- Purpose: the moving half of a robotic thumb's last joint, between the first link and the tip.
- Datum: the joint's pin; z to the tip, −y the palm side.
- Pin: 3 mm steel along x, fixed in the first link. This part turns on it, from straight to 75° toward the palm, and must stop itself at both ends.
- First link's fork: slot 9.6 mm wide, flat floor at z −6.55, cheeks of 7 mm radius about the pin. The thumb is 17.5 mm across here.
- Tendons: two 0.8 mm lines. The closing one leaves the fork's floor at y −5.6 and pulls up to 90 N; the opening one passes behind the pin.
- Tip: glued on at z 15, on two 2 mm dowels at x ±5. Its pockets for the knots are 3.4 mm wide at y ±5.45, and the knots pull on this part.
- Make 20 a year.

This part is a tongue on a short collar. The tongue is 9 mm wide, 0.3 mm free on each side, and has a 3.3 mm bore. At 90 N the pin presses on 3 × 8.2 mm, or 3.7 MPa, so ABS can run on steel without a bush.

The stops are built into the tongue. Behind the pin it keeps a square heel, which meets the fork's floor when the thumb is straight. On the palm side a flat chin meets the same floor at 75°. Beside the tongue the body is cut back to 7.3 mm radius to clear the cheeks.

A 2.4 mm groove guides both lines round a hub of 5.45 mm radius, which keeps the closing line's lever near 5.9 mm when straight. Its channel starts at a mouth rounded to 1.8 mm. Both channels come out inside the tip's pockets, where the knots bear on the end face.

It is filament-printed on that face with the tongue up, then drilled to run on the pin.

The model, in build123d:

```python
"""Thumb end link."""

import math
from collections import namedtuple
from functools import cache
from build123d import *

RUN = 0.3  # beside a tongue or lug, and on a running bore's diameter
PUSH = 0.2  # pieces that are pushed together, and the gap at a stop
LEAD = 0.4
PIN_D = 3
DOWEL_D, DOWEL_L = 2, 6  # ISO 2338 dowels that locate the glued seams
Digit = namedtuple("Digit", "name root fan size taper links bends swing belly")
INDEX = Digit("index", (29.5, 95), 1.5, 17, 1.5, (39, 24, 31), (85, 90, 75), 0, 0.5)
MIDDLE = Digit("middle", (2.5, 98), -3.5, 18, 1, (42, 27, 33), (85, 90, 75), 0, 0.5)
RING = Digit("ring", (-28.5, 92.5), -7, 16.5, 1, (39, 27, 31), (85, 90, 75), 30, 0.5)
LITTLE = Digit("little", (-53.5, 82.5), -14, 15, 1, (35, 22, 26), (85, 90, 75), 30, 0.5)
THUMB = Digit("thumb", (48, 44), 48, 20, 2.5, (35, 34), (70, 75), 70, 2)
FINGERS = (INDEX, MIDDLE, RING, LITTLE)
FINGER_FULL = 2.5  # 2 is an ellipse, 4 nearly square
TONGUE_SHARE, CHEEK_SHARE = 0.44, 0.4  # tongue's width and cheek's radius, of the finger's size
LINE_D, CHANNEL_D, CHANNEL_COVER = 0.8, 2.2, 2.7  # tendon, its channel, and that channel's depth under the skin
CLOSE_SINK, CLOSE_RISE = 1, 1.5  # the closing channel runs deeper past the first link, and leaves the palm nearer its face
MOUTH_R, GROOVE_HALF = 1.8, 1.2  # rounding of the mouths that the closing line bends over, and the tongues' grooves
END_COLLAR = 6  # end link, from its shoulder to the cap
PAD_SHARE = (0.46, 0.32)  # of the finger's size and of its first link
CLOSE_Y = -8
CHANNEL_BEND = 7
FRONT = Plane.XZ  # x across, z up, seen from the palm side
SIDE = Plane.YZ
FLIP = Rot(180, 0, 0)
CUT = Mode.SUBTRACT


def spot(place, x=0, y=0, z=0):
    return (place * Pos(x, y, z)).position


def way(place, x=0, y=0, z=1):
    return spot(place, x, y, z) - spot(place)


def polar(r, angle):
    return r * math.cos(math.radians(angle)), r * math.sin(math.radians(angle))


def facing(point, direction):
    """A place whose z points out of the work."""
    return Plane(origin=point, z_dir=direction).location


def block(x, y, z, mode=Mode.ADD, at=Location()):
    with Locations(at * Pos(sum(x) / 2, sum(y) / 2, sum(z) / 2)):
        Box(abs(x[1] - x[0]), abs(y[1] - y[0]), abs(z[1] - z[0]), mode=mode)


def pull(sketch, plane, span, mode=Mode.ADD, at=Location()):
    """Extrudes a sketch between two distances from a plane."""
    place = at * plane.location * Pos(0, 0, min(span))
    extrude(sketch.moved(place), amount=max(span) - min(span), dir=way(place), mode=mode)


def outline(points, mode=Mode.ADD):
    """A polygon, whichever way round its corners are listed."""
    points = list(points)
    area = sum(a[0] * b[1] - a[1] * b[0] for a, b in zip(points, points[1:] + points[:1]))
    Polygon(*(points if area > 0 else points[::-1]), align=None, mode=mode)


def prism(plane, points, span, mode=Mode.ADD, at=Location()):
    with BuildSketch() as sketch:
        outline(points)
    pull(sketch.sketch, plane, span, mode, at)


def turned(points, mode=Mode.ADD, places=(Location(),), arc=360):
    """Revolves a profile of (radius, z) about z, at each place."""
    with BuildSketch(Plane.XZ) as profile:
        outline(points)
    body = revolve(profile.sketch, Axis.Z, arc, mode=Mode.PRIVATE)
    with Locations(*places):
        add(body, mode=mode)


def holes(places, d, depth, lead=LEAD, both=False):
    """Holes with a lead-in at the mouth, or at both ends."""
    r = d / 2
    far = [(r, lead - depth), (r + lead, -depth)] if both else [(r, -depth)]
    turned([(0, 0), (r + lead, 0), (r, -lead), *far, (0, -depth)], CUT, places)


def oval(z, x0, x1, y0, y1, full):
    """Four quarter curves; full is 2 for an ellipse, and more toward a square."""
    handle, middle = (8 * 2 ** (-1 / full) - 4) / 3, Vector((x0 + x1) / 2, (y0 + y1) / 2, z)
    across, deep = Vector((x1 - x0) / 2, 0), Vector(0, (y1 - y0) / 2)
    spokes = [across, deep, -across, -deep, across]
    return Wire([Edge.make_bezier(middle + a, middle + a + b * handle, middle + b + a * handle, middle + b) for a, b in zip(spokes, spokes[1:])])


def body(rows, full, ruled=False):
    """A smooth solid along z through rows of z, x0, x1, y0, y1."""
    return Solid.make_loft([oval(*row, full) for row in rows], ruled)


def bent(points, radius):
    """A run of straights and bends through corner points: (corner's number, point, direction) at each change."""
    points = [Vector(p) for p in points]
    legs = [b - a for a, b in zip(points, points[1:])]
    wanted = [0, *(radius * math.tan(math.radians(a.get_angle(b)) / 2) for a, b in zip(legs, legs[1:])), 0]
    share = [min(1, leg.length / max(a + b, 1e-9)) for leg, a, b in zip(legs, wanted, wanted[1:])]
    run = [(0, points[0], legs[0].normalized())]
    for k in range(1, len(points)):
        pair = legs[k - 1:k + 1]
        back = wanted[k] * min(share[k - 1:k + 1])
        for sign, leg in zip((-1, 1), pair):
            point = points[k] + leg.normalized() * back * sign
            if (point - run[-1][1]).length > 0.01:
                run.append((k, point, leg.normalized()))
    return run


def channel(points):
    run = bent(points, CHANNEL_BEND)
    path = Wire([Edge.make_line(a, b) if u.get_angle(v) < 0.01 else Edge.make_tangent_arc(a, u, b)
                 for (_, a, u), (_, b, v) in zip(run, run[1:])])
    with BuildSketch(Plane(origin=run[0][1], z_dir=run[0][2])) as mouth:
        Circle(CHANNEL_D / 2)
    sweep(mouth.sketch, path, mode=CUT)


def lip_centre(mouth, out):
    """The centre of the rounding on the palm side of a mouth at y, z that opens toward out (1 or -1)."""
    return mouth[0] - CHANNEL_D / 2 - MOUTH_R + 0.05, mouth[1] - out * MOUTH_R


def round_lip(mouth, out, at=Location()):
    (y, z), face = lip_centre(mouth, out), mouth[1] + out * PUSH
    with BuildSketch() as waste:
        outline([(mouth[0], face), (mouth[0], z), (y, z), (y, face)])
        with Locations((y, z)):
            Circle(MOUTH_R, mode=CUT)
    pull(waste.sketch, SIDE, (-GROOVE_HALF, GROOVE_HALF), CUT, at)


def girth(digit, joint):
    return digit.size - digit.taper * joint


def shoulder(digit, joint):
    return girth(digit, joint) / 2 + RUN


def line_offset(digit, joint):
    """From a joint's pin to the opening channel."""
    return girth(digit, joint) / 2 - CHANNEL_COVER


def line_point(digit, link, side, z):
    """The middle of a link's closing (-1) or opening (1) channel, which follows the taper."""
    along = min(link + z / digit.links[link], len(digit.links) - 1)
    return 0, side * line_offset(digit, along) + (CLOSE_SINK * min(along, 1) if side < 0 else 0), z


def tongue_half(digit):
    return round(digit.size * TONGUE_SHARE * 2) / 4


def tongue_r(digit, joint):
    return line_offset(digit, joint) + RUN


def hub_r(digit, joint):
    return line_offset(digit, joint) - LINE_D / 2 - PUSH


def mouths(digit, joint):
    """y and z, from a joint's pin, of the closing channel's mouths before and after it."""
    floor, top = tongue_r(digit, joint) + PUSH, shoulder(digit, joint)
    if joint == 0:
        return (max(-line_offset(digit, 0) - CLOSE_RISE, CLOSE_Y), -top), (line_point(digit, 0, -1, floor + MOUTH_R)[1], floor)
    before = line_point(digit, joint - 1, -1, digit.links[joint - 1] - floor - MOUTH_R)
    return (before[1], -floor), (line_point(digit, joint, -1, top + MOUTH_R)[1], top)


def seam(digit, link):
    """Where a link's two prints are glued together."""
    if link == len(digit.links) - 1:
        return math.ceil(girth(digit, link) / 2 + END_COLLAR)
    return math.ceil(digit.links[link] / 2) + link


def dowel_places(digit, link):
    return [Pos(side * digit.size / 4, 0, seam(digit, link)) for side in (-1, 1)]


def pin_mouth(z, half):
    return facing((half, 0, z), (1, 0, 0))


def pad_size(digit):
    return round(digit.size * PAD_SHARE[0]), round(digit.links[0] * PAD_SHARE[1])


def fork(digit, joint, z, out):
    """Two rounded cheeks about the pin at z, open toward out (1 or -1)."""
    size = girth(digit, joint)
    r, flank = size * CHEEK_SHARE, size / 2
    touch = polar(r, math.degrees(math.acos(r / math.hypot(flank, flank))) - 45)
    foot = (3 * flank - 2 * touch[0], -3 * flank - 2 * touch[1])
    with BuildSketch() as waste:
        half = [touch, foot, (size, foot[1]), (size, size)]
        outline([(y, out * h) for y, h in half + [(-y, h) for y, h in half[::-1]]])
        Circle(r, mode=CUT)
    pull(waste.sketch, SIDE, (-size, size), CUT, Pos(0, 0, z))
    gap = tongue_half(digit) + RUN
    slot = [(gap, -tongue_r(digit, joint) - PUSH), (gap, r - LEAD), (gap + 2 * LEAD, r + LEAD)]
    prism(FRONT, [(x, z + out * h) for x, h in slot + [(-x, h) for x, h in slot[::-1]]], (-size, size), CUT)
    holes([pin_mouth(z, flank + 1)], PIN_D, size + 2, lead=1 + RUN, both=True)


def chin(digit, joint):
    """The two ends of the flat on a tongue's palm side that meets the fork's floor at full bend."""
    y, z = polar(tongue_r(digit, joint), 270 - digit.bends[joint])
    top = shoulder(digit, joint)
    return (y, z), (y - (top - z) * math.tan(math.radians(90 - digit.bends[joint])), top)


def tongue(digit, joint):
    """A link's root: a tongue whose heel and chin are the joint's stops, and shoulders that clear the cheeks."""
    size, half, r, top = girth(digit, joint), tongue_half(digit), tongue_r(digit, joint), shoulder(digit, joint)
    clear = size * CHEEK_SHARE + RUN
    with BuildSketch() as beside:
        Circle(clear)
        outline([(size, -size), (size, clear / 2), (0, clear / 2), (0, clear), (-size, 2 * top - clear + PUSH), (-size, -size)])
    for side in (-1, 1):
        pull(beside.sketch, SIDE, (side * half, side * size), CUT)
    with BuildSketch() as nose:
        outline([(size, -size), (size, -r), (0, -r), *chin(digit, joint), (-size, top), (-size, -size)])
        Circle(r, mode=CUT)
    pull(nose.sketch, SIDE, (-half, half), CUT)
    roof, hub, floor = line_offset(digit, joint) + GROOVE_HALF, hub_r(digit, joint), mouths(digit, joint)[1][0] + GROOVE_HALF
    with BuildSketch() as groove:
        outline([(roof, -size), (roof, 0), (-hub, 0), (floor, top), (-size, top), (-size, -size)])
        Circle(hub, mode=CUT)
    pull(groove.sketch, SIDE, (-GROOVE_HALF, GROOVE_HALF), CUT)
    holes([pin_mouth(0, half)], PIN_D + RUN, 2 * half, both=True)


@cache
def whole_link(digit, link):
    size, length, last = girth(digit, link), digit.links[link], link == len(digit.links) - 1
    if last:
        rows = [(-size / 2, size), (seam(digit, link), size)]
    else:
        belly = digit.belly if link == 0 else 0
        rows = [(-size / 2, size - belly), (length / 2, size - digit.taper / 2 + belly), (length + size / 2, size - digit.taper - belly)]
    with BuildPart() as part:
        add(body([(z, -s / 2, s / 2, -s / 2, s / 2) for z, s in rows], FINGER_FULL))
        if link == 0:
            fork(digit, 0, 0, -1)
        else:
            tongue(digit, link)
        if not last:
            fork(digit, link + 1, length, 1)
        if link == 0 and digit in FINGERS:  # flats for the pad and for the shield
            wide, long = (s / 2 + 0.5 for s in pad_size(digit))
            block((-wide, wide), (-shoulder(digit, 0), shoulder(digit, 0)), (length / 2 - long, length / 2 + long))
        entry = mouths(digit, link)[1]
        for side, start in ((-1, entry[1]), (1, 0)):
            channel([line_point(digit, link, side, z) for z in (start - LEAD, length)])
        round_lip(entry, -1)
        if not last:
            round_lip(mouths(digit, link + 1)[0], 1, Pos(0, 0, length))
    return part.part


digit = THUMB
link = 1
upper = False

with BuildPart() as part:
    add(whole_link(digit, link))
    if link < len(digit.links) - 1:
        split(bisect_by=Plane.XY.offset(seam(digit, link)), keep=Keep.TOP if upper else Keep.BOTTOM)
    holes([p * FLIP if upper else p for p in dowel_places(digit, link)], DOWEL_D + PUSH, DOWEL_L / 2 + PUSH, RUN)

result = part.part
```
